The top of a robotic mower stands on flexible posts, so that it can give way in a collision and rise when someone lifts it. This is the post at the tail.

- Below: an ear 3 mm thick with an 11.1 mm hole, reachable from both sides. Heights count from the ear's upper face.
- Above: a cup with a bore of 14.4 mm at its roof, widening to 14.8 at its mouth. Its mouth is at 37 mm and its roof, which rests on the post, at 56.
- The post carries about 8 N. It must let the cup move 4 mm to any side and come back.
- In a lift the cup rises 8 mm freely and must not come off.
- Fitted by hand, without tools or glue.
- Outdoors, wet, in frost and summer heat.
- Two per mower, 60,000 a year.

Bending and springing back outdoors is a job for rubber, and EPDM stands weather and frost. One moulding can then be spring, guide and fastener.

A thin tail, 4 mm across, goes through the ear first. Pulling it draws a 14 mm cone through the 11.1 mm hole, until an 11 mm neck sits in the ear between the cone and a 20 mm flange. No tool is needed.

Above the flange an 18 mm shank does the bending. The rubber's hardness can still be tuned on test to set how firmly it returns. The head is 14 mm, so it slides in the cup with 0.2 mm all round at the roof and 0.4 at the mouth. It reaches 19 mm into the cup, and after the 8 mm lift 11 are still engaged. Its chamfered top finds the bore when the cup is first set on.

Neck, flange and shank undercut each other along the axis, so the compression mould parts lengthwise.

The part in FreeCAD (millimetres):

```python
"""Rear post, upright on the z axis; the ear's upper face is at z = 163."""

import math
import FreeCAD as App
import Part
from FreeCAD import Vector


def both(half):
    """Places or corners on the left, then their mirror images on the right."""
    return [*half, *((-p[0], *p[1:]) for p in reversed(half) if p[0])]


CHASSIS_WALL = 3.0
POSTS = both([(138, -10, 191), (144, 300, 209)])  # rubber posts that carry the floating top: x, y and a level in each cup, 9 above its mouth
SOCKET_ROOF = 10.0
POST_D = 14.0
POST_NECK = 11.0
RIM_Z = 160.0


def pairs(rows):
    return list(zip(rows, rows[1:]))


def outline(corners):
    """A closed outline in the XZ plane through corners (x, z, radius)."""
    spots, arcs = [Vector(c[0], 0, c[1]) for c in corners], []
    for k, corner in enumerate(corners):
        if len(corner) < 3:
            arcs.append((spots[k],))
            continue
        come = (spots[k] - spots[k - 1]).normalize()
        go = (spots[(k + 1) % len(spots)] - spots[k]).normalize()
        turn, r = come.getAngle(go), corner[2]
        leg, rise = r * math.tan(turn / 2), r / math.cos(turn / 2) - r
        inward = (go - come).normalize()
        arcs.append((spots[k] - come * leg, spots[k] + inward * rise, spots[k] + go * leg))
    edges = []
    for arc, following in pairs([*arcs, arcs[0]]):
        if len(arc) > 1:
            edges.append(Part.Arc(*arc).toShape())
        edges.append(Part.LineSegment(arc[-1], following[0]).toShape())
    return Part.Wire(edges)


def turned(profile):
    """A profile of (radius, z, corner radius) revolved about the z axis."""
    return Part.Face(outline(profile)).revolve(Vector(0, 0, 0), Vector(0, 0, 1), 360)


socket_z = POSTS[1][2]
waist = 9

r, ear, top, neck = POST_D / 2, RIM_Z + CHASSIS_WALL, socket_z + SOCKET_ROOF, POST_NECK / 2
post = turned([(0, RIM_Z - 16), (2, RIM_Z - 16), (2, RIM_Z - 8), (neck + 1.5, RIM_Z - 1.5), (neck + 1.5, RIM_Z), (neck, RIM_Z), (neck, ear), (10, ear),
               (10, ear + 2), (waist, ear + 5, 3), (waist, socket_z - 13, 3), (r, socket_z - 10.5), (r, top - 2.5), (r - 2, top), (0, top)])

result = post
Part.show(result)
```
